The side cover of a rubber track needs a fixing point high up beside the drive sprocket, and this piece provides it.

- Datum: x outward from the track's middle plane, z up from the floor, y = 0 through the fixing point.
- Track frame: steel plate with its outer face at x = 30, free for welding between z = 185 and 222.
- Cover: inner face at x = 157; one M5 countersunk screw at z = 400.
- Sprocket: axis at y = 68, z = 366; it reaches x = 45 with its screw heads, and down to z = 240.
- Belt: runs round the sprocket at 126 mm radius and is slid on from the side, so nothing may stand outside its loop.
- Load: 500 N along x at the screw, when the robot scrapes a wall.
- Mud and water; 80 a year, one shape for both sides.

The way from frame to screw has to go under the sprocket, out, and up again, all inside the belt's loop. An L of folded plate follows it: a leg at z = 205 to 213, 27 mm below the sprocket, and an upright whose outer face meets the cover at x = 157.

The scrape sets the thickness. 500 N, 191 mm above the leg, bends it with 95 Nm. A strip 48 wide and 7.94 thick has 504 mm³, so 190 MPa, which S355 bears. At 4.76 mm it would be 530 MPa, and the stay would bend for good.

It is laser-cut, folded once at 15 mm inside radius and welded to the frame. The upright ends at z = 412, within the loop. M5 is tapped straight into the plate, whose 7.94 mm give more than one and a half diameters of thread. The strip is symmetrical about y = 0, so it serves both sides when turned round.

CAD program (build123d, mm):

```python
"""Cover stay. Reaches out from the frame, and up past the sprocket to the cover's top screw."""

import math
from build123d import *

X = Vector(1, 0, 0)
Z = Vector(0, 0, 1)
T3 = 3.04
T8 = 7.94
BEND_8 = 15
FRAME_W = 60
COVER_X, COVER_CREASE = 160, 215
COVER_STAY = (-160, 400)


def rounded(face, corners):
    for at, r in corners:
        face = face.fillet_2d(r, [face.vertices().sort_by_distance(at)[0]])
    return face


def rod(a, b, d):
    a, b = Vector(a), Vector(b)
    return Solid.make_cylinder(d / 2, (b - a).length, Plane(a, z_dir=b - a))


def cut(*solids):
    add(list(solids), mode=Mode.SUBTRACT)


def holes(points, way, d, depth=20):
    """Holes through a wall, reaching depth to each side of their points."""
    cut(*(rod(Vector(p) - way * depth, Vector(p) + way * depth, d) for p in points))


def folded(facets, outward, t, r):
    """Sheet of thickness t behind flat facets. Each is (corners, parent): the first lies square to outward, and
    each other is folded from its parent, with inside radius r, along its first two corners. A fourth number rounds a corner."""
    corners = [[Vector(*tuple(p)[:3]) for p in points] for points, _ in facets]
    faces = [rounded(Face(Wire.make_polygon(c)), [(p[:3], p[3]) for p in map(tuple, points) if len(p) > 3]) for c, (points, _) in zip(corners, facets)]
    normals, bends = [faces[0].normal_at() * math.copysign(1, faces[0].normal_at().dot(outward))], []
    for k, (_, parent) in list(enumerate(facets))[1:]:
        a, along, n = corners[k][0], (corners[k][1] - corners[k][0]).normalized(), normals[parent]
        u, v = ((w - along * w.dot(along)).normalized() for w in (a - faces[parent].center(), faces[k].center() - a))
        angle, axis = u.get_angle(v), u.cross(v).normalized()
        normals.append(n.rotate(Axis((0, 0, 0), axis), angle))
        radius = r + t if v.dot(n) < 0 else -r
        back = abs(radius) * math.tan(math.radians(angle / 2))
        faces[parent] = faces[parent].split(Plane(a - u * back, z_dir=-u))
        faces[k] = faces[k].split(Plane(a + v * back, z_dir=v))
        bends.append((k, parent, a - u * back, a + v * back, along, Axis(a - u * back - n * radius, axis), angle))
    solids = [Solid.extrude(face, -n * t) for face, n in zip(faces, normals)]
    for k, parent, start, end, along, axis, angle in bends:
        spans = [[(Vector(q) - o).dot(along) for q in faces[i].vertices() if (Vector(q) - o).cross(along).length < 0.001] for i, o in ((parent, start), (k, end))]
        p, q, inward = start + along * max(map(min, spans)), start + along * min(map(max, spans)), -normals[parent] * t
        solids.append(Solid.revolve(Face(Wire.make_polygon([p, q, q + inward, p + inward])), angle, axis))
    return solids[0].fuse(*solids[1:], tol=0.0001).clean()


def folded_strip(profile, lo, hi, plane, outward, t, r):
    """Folded sheet of one profile (u, v) on the plane, from lo to hi along the plane's normal."""
    at = lambda p, w: plane.from_local_coords((*p, w))
    return folded([([at(a, lo), at(a, hi), at(b, hi), at(b, lo)], k - 1) for k, (a, b) in enumerate(zip(profile, profile[1:]))], outward, t, r)


x, foot, top = COVER_X - T3, COVER_CREASE - 10, COVER_STAY[1]
with BuildPart() as stay:
    add(folded_strip([(FRAME_W / 2, foot), (x, foot), (x, top + 12)], -24, 24, Plane.XZ, -Z, T8, BEND_8))
    holes([(x, 0, top)], X, 5)

result = stay.part
```
